Two of these, one on each side, press a slit sleeve of 17 outside diameter on to a plain 14 mm motor shaft, so that it drives 1.27 N m at 3,000 rpm without slip. That makes 800 a year, and the two must be interchangeable. They turn in a chamber 43 across, open 7 below their mid-plane, with the sleeve's own shoulder 5 above it. The buyer tightens them with a hex key through two 8 mm holes at mid-plane, one in front and one behind, each 10 off the axis on opposite sides. The sleeve has a 2.3 hole at mid-plane in each of its halves, for keeping a slack clamp in place.

To make both halves the same, each has one clearance hole and one M4 thread, 11.5 either side of the axis. Turned half a turn, they fit each other, the screw heads point opposite ways to suit the two key holes, and the pair is balanced at 3,000 rpm.

Grip is easily had: 1,270 / (0.1 × 14) is about 0.9 kN from both screws together, besides what closes the sleeve. The half is milled from 42CrMo4 flat bar, 10 wide, with an outside of 36 and a bore of 17. Its joint face stands 0.75 back from the centre line, so a gap of 1.5 remains to be pulled up.

The screw head sits in an open pocket 10 from the centre line and sweeps 41 in the 43 chamber. A notch at the other side gives the threaded hole a square exit. The 2 mm hole between takes a spring pin that reaches into the sleeve.

CAD program (CadQuery, mm):

```python
"""Clamp half."""

import cadquery as cq

COUNTERBORE = {3: 6, 4: 7.5, 5: 9}
CLAMP_PIN = (2, 10)
HUB_SLEEVE_D = 17
CLAMP_D = 36
CLAMP_W = 10
CLAMP_GAP = 1.5
CLAMP_SCREW_X = 11.5
CLAMP_SEAT = 10
CLAMP_EXIT = 11
CLAMP_NOTCH_X = 9
CLAMP_CLEAR = 4.3


def head_seat(d, screw_x, y):
    """The seat of a clamp screw's head, open to the outside of a collar of diameter d."""
    return (
        cq.Workplane("XZ", origin=(0, y, 0))
        .center(-d / 2, 0)
        .slot2D(d - 2 * screw_x + COUNTERBORE[4], COUNTERBORE[4])
        .extrude(-d)
    )


half_space = cq.Workplane("XY", origin=(0, CLAMP_GAP / 2, 0)).box(
    2 * CLAMP_D, CLAMP_D, 2 * CLAMP_W, centered=(True, False, True)
)
notch = cq.Workplane("XY", origin=(CLAMP_NOTCH_X, CLAMP_EXIT, 0)).box(
    CLAMP_D, CLAMP_D, CLAMP_W, centered=(False, False, True)
)

half = (
    cq.Workplane("XY")
    .circle(CLAMP_D / 2)
    .circle(HUB_SLEEVE_D / 2)
    .extrude(CLAMP_W / 2, both=True)
    .intersect(half_space)
    .cut(head_seat(CLAMP_D, CLAMP_SCREW_X, CLAMP_SEAT))
    .cut(notch)
)
for x, d in ((-CLAMP_SCREW_X, CLAMP_CLEAR), (0, CLAMP_PIN[0]), (CLAMP_SCREW_X, 4)):
    half = half.cut(cq.Workplane("XZ").center(x, 0).circle(d / 2).extrude(-CLAMP_D))

result = half
```
